Inside a robot's pedestal, one upright part carries the robot's mounting plate above the floor plate. We need 300 a year.

1. Measured from the floor, the floor plate's top is at 20 mm and the mounting plate's underside at 564 mm. Both are horizontal and are welded to this part. Six upright ribs, between 20 and 460 mm, and a horizontal deck, between 460 and 470 mm, are welded round it.
2. The robot is bolted down by eight M24 screws on an 800 mm circle. Their threaded holes come out at the mounting plate's underside and must stay clear.
3. Loads: 16 kN of weight, 30 kN m of overturning moment and 7.8 kN m of twist from the swing drive.
4. Its bending may move the robot's wrist, 3.2 m out, by no more than 0.2 mm.
5. Dry indoor air.

Stiffness decides this part, so it is a tube as wide as the screws allow. The M24 holes reach in to a radius of 388 mm. An outside diameter of 760 mm stays 8 mm clear of them and puts the wall almost under the screws.

With a 12 mm wall the second moment of area is 1.97 × 10⁹ mm⁴. The tilt over 544 mm is 30 × 10⁶ × 544 / (210,000 × 1.97 × 10⁹) = 0.00004 rad, or 0.13 mm at 3.2 m. Bending stress is only 30 × 10⁶ / (5.19 × 10⁶) = 6 MPa, so plain S235 is enough.

The tube is laser-cut as a flat rectangle and rolled. Its seam is butt-welded through the full 12 mm, since a tube left open along one side is far softer against the swing drive's twist, and ground flush outside, where the deck fits round it. Its height is the full 544 mm between the plates, and its ends are square, for fillet welds. There are no holes or steps. It is painted once the pedestal is welded.

The model, in CadQuery:

```python
"""Pedestal column. z = 0 is its lower end, on the floor plate's top, 20 mm above the floor."""

import cadquery as cq

PEDESTAL_HEIGHT = 600
FOOT_T = 20
COLUMN_D = 760
COLUMN_T = 12
TOP_T = 36
COLUMN_HEIGHT = PEDESTAL_HEIGHT - TOP_T - FOOT_T

result = (
    cq.Workplane("XY")
    .circle(COLUMN_D / 2)
    .circle(COLUMN_D / 2 - COLUMN_T)
    .extrude(COLUMN_HEIGHT)
)
```
